A water nozzle on a teaching robot is swung by a micro servo, and the servo needs something to stand on. This part carries it upright above the deck.

Its foot is glued to a flat wooden board, and the servo is glued on top with its underside 88 mm above that board. A plastic facing 2 mm thick covers the board and has a window of 25.4 x 11.3 mm for the foot. The servo's base measures 22.8 x 12.2 mm and the two centres line up within 1 mm. Servo and hose end weigh about 12 g. Sweeping the hose twists the post with about 0.025 N m.

Glue must be able to key into the top. Water will run down it now and then. We build 300 a year to a tight price, so tooling is out.

The load is tiny, so price and the servo's footprint decide. Standard PVC cable trunking of 25 x 12 mm is almost the size of the servo's base, shrugs off water and needs only two square cuts, the channel at 88 mm and its lid at 86 mm. A printed or folded post would do the same job with more work.

This piece is the trunking's channel: 25 mm wide, 10.9 mm deep, with walls of about 1 mm. Its open end takes a plug of hot melt, which keys the servo to the post.

An open channel is weak in twist. With 25 N mm over 88 mm it could turn by about 25 x 88 / (1,000 x 15) = 0.15 rad, some 8 degrees. So I keep the trunking's snap edges and close the channel with its own lid, glued at both ends so that it can't slide. The lid stands on the 2 mm facing, not in its window, so it is cut to 86 mm and ends level with the channel. The side walls step inward at those edges, which lets the lid's cheeks lie flush and makes the closed post 12 mm deep.

The part in build123d (millimetres):

```python
"""Post channel."""

from build123d import *

POST_H = 88
CHANNEL_HALF = [(6, 12.5), (0.3, 12.5), (0.3, 10.8), (-1.9, 10.8), (-1.9, 11.5), (-3, 11.5), (-4.9, 10.8), (-4.9, 9.8), (1.3, 9.8), (1.3, 11.5), (5, 11.5)]


def both_halves(half):
    return half + [(x, -y) for x, y in reversed(half)]


with BuildPart() as channel:
    with BuildSketch():
        Polygon(*both_halves(CHANNEL_HALF), align=None)
    extrude(amount=POST_H, dir=(0, 0, 1))

result = channel.part
```
